A swinging wheel drive is pressed to the floor by a coil spring. This part carries the spring's lower end.

- Spring: Ø30 outside, upright, its axis 19 mm from the drive plate's vertical face. It pushes 270 N, and up to 367 N.
- Drive plate: 16 mm thick, with two Ø5.5 holes 22 mm apart, 10 mm below the spring's end. Screws come from the far side.
- An M8 guide bolt hangs from the chassis down the spring's axis and stays upright. A Ø24 washer on it must catch this part from below when the drive drops, after 15 mm.
- The drive pivots 246 mm away horizontally and 45 mm above the spring's end. It swings 3.3° down and 2.5° up.
- Dusty floor level; 20 pieces a year.

A plain block does this job: 37 × 36 × 24 mm of 6061, sawn from bar, with the spring's pocket milled in the top and the threads drilled in a jig.

The pocket is Ø30.5 and 4 deep, enough to keep the spring from walking. Below it a Ø17 hole lets the guide bolt through. That looks large for M8, but the bolt stays upright while the block swings. At full drop the hole's lower end, 65 mm below the pivot, moves about 4.2 mm sideways, and the hole leaves 4.5. The Ø24 washer is then off centre, but still catches most of the hole's rim.

The spring pushes 19 mm off the plate, so 367 N makes 7 N·m. The block leans on its lower edge, 10 mm under the two M5 screws, and each pulls about 350 N. Their threads are 12 deep and pass to either side of the guide hole.

The model, in build123d:

```python
"""Spring seat. x counts from the chassis's middle, with the drive plate's face at 245; y = 0 is the spring's axis, z = 0 its lower end."""

from build123d import *

X = Vector(1, 0, 0)
Z = Vector(0, 0, 1)
DOWN = (Align.CENTER, Align.CENTER, Align.MAX)


def on(way, *points):
    """Seats for screws or holes at these points, with their heads toward way."""
    return [Location(Plane(tuple(p), z_dir=tuple(way))) for p in points]


def both(value):
    return (value, -value)


SWING_X = 245
SPRING_X = SWING_X - 19
SPRING_D = 30
SPRING_CUP = 4
SEAT_SCREW_Y, GUIDE_HOLE = 11, 17


def patch(x0, x1, y0, y1, radius=0, plane=Plane.XY):
    with BuildSketch() as sketch:
        with Locations(((x0 + x1) / 2, (y0 + y1) / 2)):
            RectangleRounded(abs(x1 - x0), abs(y1 - y0), radius) if radius else Rectangle(abs(x1 - x0), abs(y1 - y0))
    return plane * sketch.sketch


def block(x0, x1, y0, y1, z0, z1, radius=0, mode=Mode.ADD):
    extrude(patch(x0, x1, y0, y1, radius, Plane.XY.offset(z0)), z1 - z0, dir=Z, mode=mode)


def drill(places, d, depth):
    with Locations(*places):
        Cylinder(d / 2, depth, align=DOWN, mode=Mode.SUBTRACT)


with BuildPart() as seat:
    block(SPRING_X - 18, SWING_X, -18, 18, -20, SPRING_CUP)
    drill([Pos(SPRING_X, 0, SPRING_CUP)], SPRING_D + 0.5, SPRING_CUP)
    drill([Pos(SPRING_X, 0)], GUIDE_HOLE, 20)
    drill(on(X, *((SWING_X, y, -10) for y in both(SEAT_SCREW_Y))), 5, 12)

result = seat.part
```
